- Carries the code ring that reports a robot joint's output angle, on a tube that turns with the output.
- Datum: the ring's read face, which looks forward; forward positive.
- Sensor 0.4 ahead, at radius 13.5, on a board that lies from 1.35 to 2.95 with an 18.5 opening.
- Tube: 12.98 outside, with a flat 0.3 deep and 3 long, centred at -4.
- Code ring: bore 20, 34.5 outside, 1.5 thick, bonded on.
- Beyond the board a motor hub spins, its flat end at 4.3, from 15 to 19.96 across.
- If the output is pulled forward, the ring must not strike the sensor.
- Parts scatter by 0.3 mm; the gap is set on a feeler at assembly.
- Another board lies 14 mm behind the datum.
- 225 degrees a second, no torque. 500 a year.

Two needs shape this hub: a gap that can be set, and a stop that protects the sensor. It slides on the tube with a 13 mm bore and is locked by an M2.5 set screw on the flat, which absorbs the 0.3 scatter.

For the stop, a 17 mm nose reaches 4.1 forward through the board, 0.75 clear of its opening. It ends 0.2 from the motor hub, half the sensor's 0.4, so a pull brings the two hubs together first. They would rub, but only in that fault.

The nose is fitted to each joint, because both hubs are set from the board's sensors, and a board 10% too thick, 0.16, moves them apart by as much. A fixed nose of 3.95 would then leave 0.51 between the hubs, and the ring would strike 0.11 before they meet; a fixed 4.1 would leave 0.36, only 0.04 in hand for all other scatter. So the nose is turned to 4.5. At assembly, with the motor hub locked, it is faced to the depth measured from the sensor's face to that hub plus 0.2, nominally 3.9 + 0.2 = 4.1 from the ring's read face, and its edges are broken. When the hubs meet, the ring is then still 0.2 short of the sensor, however thick the board. The model shows the nose as faced.

Behind the nose come the ring's 19.96 pilot, 1.5 long, and a 26 mm collar, 5 long, for the set screw. The whole is 10.6 long once the nose is faced. Nose, pilot and bore are turned from 6061 in one chucking, so the ring runs true to the tube; then the hub is parted off and faced.

The model, in build123d:

```python
"""Output encoder hub. The part's z is 0 at the ring's read face and runs rearward, against the brief's; the Z_ stations count forward from the joint's rear face."""

import math
from build123d import *

CAP_L = 35.4
Z_PLATE = CAP_L
SEAM = 0.2
EDGE = 0.3
PLAY = 0.04  # of the bonded ring on its pilot, on the diameter; near the loose end of H7/g6
M25 = 2.5
BOARD_T = 1.6
SHORT_POST = 7
Z_ENCODER = Z_PLATE - SHORT_POST - BOARD_T
CODE_RING = (20, 34.5, 1.5)
SENSOR_H = 0.95
SENSOR_GAP = 0.4
HUB_D = 26
HUB_COLLAR_L = 5
HUB_L, SET_SCREW_AT = CODE_RING[2] + HUB_COLLAR_L, CODE_RING[2] + HUB_COLLAR_L / 2
Z_MOTOR_RING = Z_ENCODER + BOARD_T + SENSOR_H + SENSOR_GAP  # the faces that the chips read
Z_OUTPUT_RING = Z_ENCODER - SENSOR_H - SENSOR_GAP
NOSE_D, NOSE_GAP = 17, 0.2  # the nose is turned to 4.5 and faced at assembly to leave this gap; it is drawn as faced
NOSE_L = Z_MOTOR_RING - Z_OUTPUT_RING - NOSE_GAP
TUBE_HUB_D = 13


def chamfered(corners):
    """The points (diameter, z) of a closed turned section whose corners are (diameter, z) or (diameter, z, chamfer)."""
    points = []
    for k, (d, z, *chamfer) in enumerate(corners):
        if not chamfer:
            points.append((d, z))
            continue
        for d_to, z_to, *_ in (corners[k - 1], corners[(k + 1) % len(corners)]):
            share = chamfer[0] / math.hypot((d_to - d) / 2, z_to - z)
            points.append((d + (d_to - d) * share, z + (z_to - z) * share))
    return points


def half_section(corners):
    with BuildSketch(Plane.XZ) as sketch:
        with BuildLine():
            Polyline(*[(d / 2, z) for d, z in chamfered(corners)], close=True)
        make_face()
    return sketch.sketch


HUB_PILOT_D = CODE_RING[0] - PLAY
HUB_PILOT = [(HUB_PILOT_D, 0, SEAM), (HUB_PILOT_D, CODE_RING[2]), (HUB_D, CODE_RING[2], SEAM)]
OUTPUT_HUB = [(NOSE_D, -NOSE_L, SEAM), (NOSE_D, 0), *HUB_PILOT, (HUB_D, HUB_L, EDGE), (TUBE_HUB_D, HUB_L, EDGE), (TUBE_HUB_D, -NOSE_L, EDGE)]
section = OUTPUT_HUB

with BuildPart() as hub:
    revolve(half_section(section), Axis.Z)
    with BuildSketch(Plane.YZ):  # M2.5 for the set screw
        with Locations((0, SET_SCREW_AT)):
            Circle(M25 / 2)
    extrude(amount=HUB_D, mode=Mode.SUBTRACT)

result = hub.part
```
